- Sits inside a C-shaped carbon ankle spring and holds its lower end down on a prosthetic foot.
- Datum: the C's axis, with z along the two bolts.
- Spring: inside radius 26 mm, 40 mm wide, bending freely beyond the clamped zone.
- Two M8 bolts come from below at x ±9.5. Their tips stop 16.5 mm from the axis, and each is tightened to 25 N m, about 15.6 kN.

- Keep at least 12 mm from the axis: another bolt head and its spanner work there.
- It is slid in from the side. Rain and sweat get in.
- Quantity: 1,500 a year.

The bolts reach 9.5 mm past the leaf, and a 6.8 mm nut would leave under 3 mm of clamp. So the clamp itself is the thread, and it spreads 31 kN over a curved leaf. Aluminium 7075-T6 is strong enough and light. Its section is constant, so it is milled on end, then tapped from the flat and anodised with the threads masked.

The outer face follows the leaf at 26 mm radius and spans 40° to each side of the bolts. The flat lies 16 mm from the axis, which gives 10 mm of metal at the threads. About 9 mm is engaged, and the clamp's thread fills some 7/8 of that length where it would strip: 15,600 / (π × 8 × 9 × 7/8) = 79 MPa of shear, well within the alloy.

Beyond an 18 mm wide land the section thins to tips of 0.8 mm. The grip fades out there and the leaf doesn't bend over a hard edge. At 38 mm it is 1 mm narrower than the leaf on each side.

The model, in CadQuery:

```python
"""Lower clamp."""

import math
import cadquery as cq

LEAD_IN = 0.4
C_INNER = 26
SADDLE_BOLT = 8
SADDLE_BOLT_X = 9.5
CLAMP_WIDTH, CLAMP_FLAT, CLAMP_LAND, CLAMP_SPAN, CLAMP_TIP, CLAMP_SHOULDER = 38, 16, 9, 40, 0.8, 14


def polar(r, angle, centre=(0, 0)):
    return (centre[0] + r * math.cos(math.radians(angle)), centre[1] + r * math.sin(math.radians(angle)))


def lower_clamp_side():
    tip, lip = polar(C_INNER, CLAMP_SPAN - 90), polar(C_INNER - CLAMP_TIP, CLAMP_SPAN - 90)
    return (
        cq.Workplane("YZ")
        .moveTo(0, -C_INNER)
        .radiusArc(tip, -C_INNER)
        .lineTo(*lip)
        .radiusArc((CLAMP_LAND, -CLAMP_FLAT), CLAMP_SHOULDER)
        .lineTo(0, -CLAMP_FLAT)
        .mirrorY()
    )


result = (
    lower_clamp_side()
    .extrude(CLAMP_WIDTH / 2, both=True)
    .faces(">Z")
    .workplane(origin=(0, 0, -CLAMP_FLAT))
    .pushPoints([(-SADDLE_BOLT_X, 0), (SADDLE_BOLT_X, 0)])
    .cskHole(SADDLE_BOLT, SADDLE_BOLT + 2 * LEAD_IN, 90)
)
```
